Design the link between a robot's crank and the tail of its upper arm. The two pins are parallel and 600 mm apart. Each carries a double-row ball bearing, 20 × 47 × 20.6 mm, sealed, which the link must hold endways in both directions.

The force changes between push and pull with every move. Its worst value is 15.8 kN, when the arms are stretched and the drive gives its peak. At the tail the link hangs between two bosses 32.6 mm apart, centred on the bearing. It moves with the arm, so weight counts. The cell is dusty, with some weld spatter. We need 1,500 a year and have no money for a large die.

Push decides the section, because a 600 mm strut can buckle. An I-section 34 mm deep and 24 mm wide, with an 8 mm web, has about 17,500 mm⁴ in its weaker direction. As a pin-ended strut it buckles near π² × 70,000 × 17,500/600² = 34 kN, twice the load. The smallest section, about 360 mm² across an eye, sees 44 MPa on average, and the edge of the bore perhaps 2.5 times that, 110 MPa. Aluminium A356 keeps the link light, but as cast it can yield below that, so the castings must be heat-treated to T6, which yields at about 165 MPa. That covers the single peak. Repeated pulls of 15.8 kN swing the edge by 55 MPa about its mean, close to what sand-cast A356-T6 bears for long, so the eye's life is still open and needs a fatigue test before series production.

Sand casting forms the hollows on both sides, with draft towards one parting plane. Only the eyes are faced and bored. They are 60 mm across and 28 mm thick, which leaves 2.3 mm to each boss.

Each bearing is pressed in with 0.02 mm of interference, against a shoulder with a 41 mm opening. A 47 mm circlip holds the other side. Both bores are cut from the same side, so the eyes stay in line. Two 5 mm holes in the web take the fixture's screws.

The part in FreeCAD (millimetres):

```python
"""Parallel rod."""

import math
import FreeCAD as App
import Part
from FreeCAD import Vector

LOWER_ARM = 600
LIGHT_PRESS = 0.02  # interference in a thin hub, round the rod's bearings
LEAD_IN = 0.5
ROD_BEARING = dict(bore=20, outside=47, width=20.6)  # 3204
CIRCLIP, CIRCLIP_GROOVE = dict(bore=41, outside=49.5, width=1.75), 1.85  # DIN 472, for a bore of 47
ROD_EYE, ROD_HALF, ROD_SHANK = 60, 14, (34, 12)
ROD_ENDS = [0, LOWER_ARM]
ROD_FIXTURE = [54, LOWER_ARM - 54]  # holes in the web for the fixture's screws


def oblong(y, inset):
    """The outline of the shank."""
    x, low, high = ROD_SHANK[0] / 2 - inset, inset, LOWER_ARM - inset
    return Part.makePolygon([Vector(x, y, low), Vector(x, y, high), Vector(-x, y, high), Vector(-x, y, low), Vector(x, y, low)])


def belt(y, inset):
    """The outline of the recess beside the web."""
    r, low, high = 10 - inset, 48, LOWER_ARM - 48
    return Part.Wire([
        Part.Arc(Vector(-r, y, low), Vector(0, y, low - r), Vector(r, y, low)).toShape(),
        Part.LineSegment(Vector(r, y, low), Vector(r, y, high)).toShape(),
        Part.Arc(Vector(r, y, high), Vector(0, y, high + r), Vector(-r, y, high)).toShape(),
        Part.LineSegment(Vector(-r, y, high), Vector(-r, y, low)).toShape(),
    ])


def pad(sketch, start, end, draft, edge):
    """A sketch extruded along y from start to end, with draft, and rounded at the end."""
    inset = abs(end - start) * math.tan(math.radians(draft))
    feature = Part.makeLoft([sketch(start, 0), sketch(end, inset)], True, True)
    return feature.makeFillet(edge, [e for e in feature.Edges if abs(e.CenterOfMass.y - end) < 1e-3])


def revolved(corners):
    """A section turned about y (corners are radius, y)."""
    points = [Vector(r, y, 0) for r, y in corners]
    face = Part.Face(Part.makePolygon(points + points[:1]))
    return face.revolve(Vector(0, 0, 0), Vector(0, 1, 0), 360)


def rod_casting():
    half = ROD_SHANK[1]
    top = ROD_EYE / 2 - ROD_HALF * math.tan(math.radians(3))
    eyes = [Part.makeCone(ROD_EYE / 2, top, ROD_HALF, Vector(0, 0, z), Vector(0, 1, 0)) for z in ROD_ENDS]
    side = pad(oblong, 0, half, draft=3, edge=2).multiFuse(eyes)
    side = side.cut(pad(belt, half, 4, draft=15, edge=3))
    return side.fuse(side.mirror(Vector(0, 0, 0), Vector(0, 1, 0))).removeSplitter()


# rod bearings, circlips and shoulders
seat = (ROD_BEARING["outside"] - LIGHT_PRESS) / 2
groove = CIRCLIP["outside"] / 2
level = ROD_BEARING["width"] / 2
eye_bore = revolved([
    (0, ROD_HALF),
    (seat + LEAD_IN, ROD_HALF),
    (seat, ROD_HALF - LEAD_IN),
    (seat, level + CIRCLIP_GROOVE),
    (groove, level + CIRCLIP_GROOVE),
    (groove, level),
    (seat, level),
    (seat, -level),
    (41 / 2, -level),
    (41 / 2, -ROD_HALF - 0.5),
    (0, -ROD_HALF - 0.5),
])

rod = rod_casting()
for z in ROD_ENDS:
    rod = rod.cut(eye_bore.translated(Vector(0, 0, z)))

# fixture holes
for z in ROD_FIXTURE:
    rod = rod.cut(Part.makeCylinder(5 / 2, 9, Vector(0, -4.5, z), Vector(0, 1, 0)))

result = rod
Part.show(result)
```
